- Datum: axis of a vertical ball screw; z = 0 is 4 mm above its belt pulley; x points to the front.
- Job: supports the screw sideways above the pulley, and carries the belt's motor unit behind it. The press force takes another way.
- Side plates: inner faces 166 apart. Each side has M6 screws at (x -141, z 9) and (24, 23), and a 16 mm dowel at (-60, 16).
- Ball bearing: 62 x 16, lower face at z = 11.5. It must float 0.5 mm each way along the screw.
- A fork, 76 wide and 4 thick, slides in from the front over the bearing, top at z = 32; M5 screws at (62, ±24).
- Motor unit: 20 kg, rests at z = 32; M10 screws at x -160 and -125, y ±58. A jack block beside it has M6 screws at (-89, ±34).
- Belt: 1.6 kN on the bearing, 2.5 on the motor.
- 40 a year.

No press force comes here, only belt pull of up to 2.5 kN and a 20 kg motor unit. Aluminium 6061 is enough, and at 246 x 166 x 32 mm it saves about 6 kg against steel on a part that swivels. It is milled from plate, and the flanks are drilled and reamed from the finished bore, so that the bearing lands where the dowels say.

The bearing's bore of 62 runs from z = 11 to 28. That is 17 mm for a bearing of 16, so it floats 0.5 each way between the lip below and the fork above. The lip's opening is 56.

A pocket 4 mm deep and 76.6 wide is open to the front. The fork lies flush in it and can be drawn out without lifting anything.

The motor's M10 threads are 21 mm deep, about twice the diameter, because aluminium threads are weaker than steel ones. The plate ends 14 mm behind the last of them.

The model, in CadQuery:

```python
"""Bearing plate."""

import cadquery as cq

LEAD_IN = 0.5
SIDES = (-1, 1)
PITCH = {5: 0.8, 6: 1, 10: 1.5}  # ISO 261
CORE = {5: 4.2, 6: 5, 10: 8.5}
SHAFT_D = 30  # the screw's journal, and so the bearing's bore


def corners(x, y, centre=(0, 0)):
    return [(centre[0] + i * x, centre[1] + j * y) for i in SIDES for j in SIDES]


BODY_W = 190
PLATE_T = 12
INNER = BODY_W / 2 - PLATE_T
SHELF_SCREWS = [(-141, 824), (24, 838)]
SHELF_DOWEL = (-60, 831)
DOWEL_D = 16
DOWEL_L = 24
DOWEL_IN = 8
RADIAL, RADIAL_LIP = (SHAFT_D, 62, 16), 56  # ball bearing 6206
SHELF_X, SHELF_Z, SHELF_TOP = (-174, 72), 815, 847
CAP_X = -32
CAP_W = 76
CAP_T = 4
END_PLAY = 0.5
BEARING_CAP_SCREWS = [(62, s * 24) for s in SIDES]  # far enough forward for a key from above
MOUNT_SCREWS = corners(17.5, 58, (-142.5, 0))
JACK_SCREWS = [(-89, s * 34) for s in SIDES]


def tapped(plane, points, d, depth):
    """Threaded holes that run into the part from a plane, with the drill that goes before the tap."""
    thread = plane.pushPoints(points).circle(d / 2).extrude(-depth)
    core = plane.pushPoints(points).circle(CORE[d] / 2).extrude(-(depth + 2 * PITCH[d]))
    return thread.union(core)


SHELF_H = SHELF_TOP - SHELF_Z

top = cq.Workplane("XY", origin=(0, 0, SHELF_H))
seat = cq.Workplane("XY", origin=(0, 0, SHELF_H - CAP_T))
flank = cq.Workplane("XZ", origin=(0, -INNER, -SHELF_Z))

body = cq.Workplane("XY", origin=(SHELF_X[0], 0, 0)).box(
    SHELF_X[1] - SHELF_X[0], 2 * INNER, SHELF_H, centered=(False, True, False)
)

# The same holes in both sides of the block, which lies between the side plates
dowels = flank.pushPoints([SHELF_DOWEL]).circle(DOWEL_D / 2).extrude(-(DOWEL_L - DOWEL_IN))
body = body.cut(dowels).cut(dowels.mirror("XZ"))
body = body.faces("<Y or >Y").edges("%CIRCLE").chamfer(LEAD_IN)
side_screws = tapped(flank, SHELF_SCREWS, 6, 15)
body = body.cut(side_screws).cut(side_screws.mirror("XZ"))

# Recess for the bearing cap, open at the front
recess = (
    cq.Workplane("XY", origin=(CAP_X - 12, 0, SHELF_H - CAP_T))
    .box(2 * SHELF_X[1] - (CAP_X - 12), CAP_W + 0.6, CAP_T, centered=(False, True, False))
    .edges("|Z")
    .fillet(12)
)
body = body.cut(recess)

# Bearing seat with its lip
body = (
    body.copyWorkplane(seat)
    .pushPoints([(0, 0)])
    .cboreHole(RADIAL_LIP, RADIAL[1], RADIAL[2] + 2 * END_PLAY)
)
body = body.edges(cq.selectors.NearestToPointSelector((0, 0, SHELF_H - CAP_T))).chamfer(LEAD_IN)

result = (
    body.cut(tapped(seat, BEARING_CAP_SCREWS, 5, 9))
    .cut(tapped(top, MOUNT_SCREWS, 10, 21))
    .cut(tapped(top, JACK_SCREWS, 6, 16))
)
```
